A grinder's hydraulic tank needs a baffle, so that warm oil coming back doesn't run straight into the pump's suction. 200 tanks a year.

Inside, the tank is 694 long (x) and 530 wide (y), with a 3 mm radius where the floor meets the long walls. Datum is the middle of the inside floor, y to the rear. The main return pipe ends at x = 188, y = 140, 77 above the floor. The suction strainer hangs at x = -128, y = 190, from 12 to 77 above the floor. The baffle goes at x = 40. The drain is in the front at x = -180, and the whole tank must empty through it.

24 L/min pass through. With 65 L in it, the oil stands about 177 deep. The tank is moved by its lifting eyes when full, so the oil can surge.

Return and suction are both near the rear wall, so I leave the way through at the front: the oil has to come forward, pass the opening and go back again.

The baffle is a 3 mm S235 plate, laser cut and welded to floor and walls, which also ties the long walls together when the oil surges. It is the full 530 wide. The rear bottom corner is rounded by 3 to fit the tank's bend.

The opening is 90 wide and 67 high and goes down to the floor, so the return side empties to the drain as well. Through it 24 L/min flow at about 66 mm/s, which is slow.

The top is 200 above the floor. With 65 L that is 23 over the oil, and still 62 under the lid, so the oil from the return pipe has only the opening to pass. A top at 167 would lie about 10 under the oil. That gap would be 530 x 10 = 5300 mm2, against 6030 mm2 in the opening, and nearly half of the warm oil could run straight over to the suction.

CAD program (build123d, mm):

```python
"""Oil baffle. Between return and suction: the notch at its front is the long way for the oil.

x = 0 is the plate's face at x = 40 in the tank; z = 0 is the underside of the tank's floor, 3 below the inside floor.
"""

import math
from build123d import *

X, Y, Z = Vector(1, 0, 0), Vector(0, 1, 0), Vector(0, 0, 1)
ADD = Mode.ADD
SECTION = {"X": Plane.YZ, "Y": Plane.XZ, "Z": Plane.XY}  # outlines are (y, z), (x, z) and (x, y)
WAYS = {"X": X, "Y": Y, "Z": Z}
FLOOR = Location()
OIL_HALF = (350, 268)
OIL_T = 3
OIL_BAFFLE_H = 203  # its top stands 23 over the oil


def outline(corners):
    """The face inside corners (u, v) or (u, v, radius)."""
    points, ends, edges = [Vector(*c[:2]) for c in corners], [], []
    for k, (point, corner) in enumerate(zip(points, corners)):
        r = corner[2] if len(corner) > 2 else 0
        back, ahead = (points[k - 1] - point).normalized(), (points[(k + 1) % len(points)] - point).normalized()
        half = math.radians(back.get_angle(ahead)) / 2
        ends.append([point + way * (r / math.tan(half)) for way in (back, ahead)])
        if r:
            edges.append(Edge.make_three_point_arc(ends[k][0], point + (back + ahead).normalized() * (r / math.sin(half) - r), ends[k][1]))
    edges += [Edge.make_line(ends[k - 1][1], ends[k][0]) for k in range(len(ends)) if (ends[k - 1][1] - ends[k][0]).length > 1e-6]
    return Face(Wire.combine(edges)[0])


def prisms(axis, outlines, span, mode=ADD, place=FLOOR):
    """Outlines extruded along an axis over span."""
    way = WAYS[axis]
    faces = [place * Pos(way * min(span)) * SECTION[axis].location * outline(corners) for corners in outlines]
    extrude(faces, amount=abs(span[1] - span[0]), dir=(place * Pos(way)).position - place.position, mode=mode)


def prism(axis, corners, span, mode=ADD, place=FLOOR):
    prisms(axis, [corners], span, mode, place)


y = OIL_HALF[1] - OIL_T
with BuildPart() as baffle:
    prism("X", [(90 - y, OIL_T), (y, OIL_T, OIL_T), (y, OIL_BAFFLE_H), (-y, OIL_BAFFLE_H), (-y, 70), (90 - y, 70, 10)], (0, OIL_T))

result = baffle.part
```
